This is the upper edge of a lowering side on a hospital child cot: the member the carer lifts by, and the one that people lean on.

Measured from its middle:

- it slides on two vertical 12 mm rods at ±650 mm, through snap-in plastic bushes that each need a 16 mm hole right through;
- three straight 16 mm bars enter from below at 0 and ±574 mm and are welded;
- bends of the other infill are welded underneath at ±123, ±287 and ±451 mm;
- each end takes a bought plug reaching 13.5 mm in, clear of the bush;
- the posts' faces are 21 mm from the rods' axes.

It must bear 500 N down anywhere, its ends included, and 250 N outward anywhere. The side is lifted by hand, so weight counts. Make 1200 a year.

Outward load in the middle gives 250 x 1300 / 4 = 81 N m between the rods. S355 tube of 25 x 1.2 mm keeps 468 mm³ at the middle bar's hole: 174 MPa. Down at the tip, 500 N acts 98 mm from the outer bar's axis: 208 MPa at its hole, the weld not counted.

A 20 mm tube would be lighter, but a 16 mm hole would leave only 2 mm of it at each side. In 25 mm there is 4.5 mm. The rail also clears the posts by 8.5 mm and suits the hand.

It ends 22 mm beyond the rods' axes. The bush hole takes 8 of these, and the 13.5 mm plug fits in the rest.

The bars' holes, 16.27 mm, go through the lower wall only, so the upper face stays smooth between the bushes. They also vent the bars into the rail. Saw, drill in a jig, weld, powder coat.

The part in CadQuery (millimetres):

```python
"""Top rail, drawn upside down about its middle: the bars enter from +Z."""

import cadquery as cq

POST_X = 650
RAIL_D, RAIL_WALL = 25, 1.2  # cross tubes and side rails
BAR_HOLE = 16.27
BAR_PITCH, UPRIGHTS = 82, 6  # one serpentine for sides and ends
OUTER_BAR_X = (UPRIGHTS + 1) * BAR_PITCH
SIDE_HALF = POST_X + 22
BUSH_HOLE = 16

TOP_HOLES = [-OUTER_BAR_X, 0, OUTER_BAR_X]

bush_holes = (
    cq.Workplane("XY")
    .pushPoints([(-POST_X, 0), (POST_X, 0)])
    .circle(BUSH_HOLE / 2)
    .extrude(RAIL_D, both=True)
)
bar_holes = (
    cq.Workplane("XY")
    .pushPoints([(x, 0) for x in TOP_HOLES])
    .circle(BAR_HOLE / 2)
    .extrude(RAIL_D)
)

result = (
    cq.Workplane("YZ", origin=(-SIDE_HALF, 0, 0))
    .circle(RAIL_D / 2)
    .circle(RAIL_D / 2 - RAIL_WALL)
    .extrude(2 * SIDE_HALF)
    .cut(bush_holes)
    .cut(bar_holes)
)
```
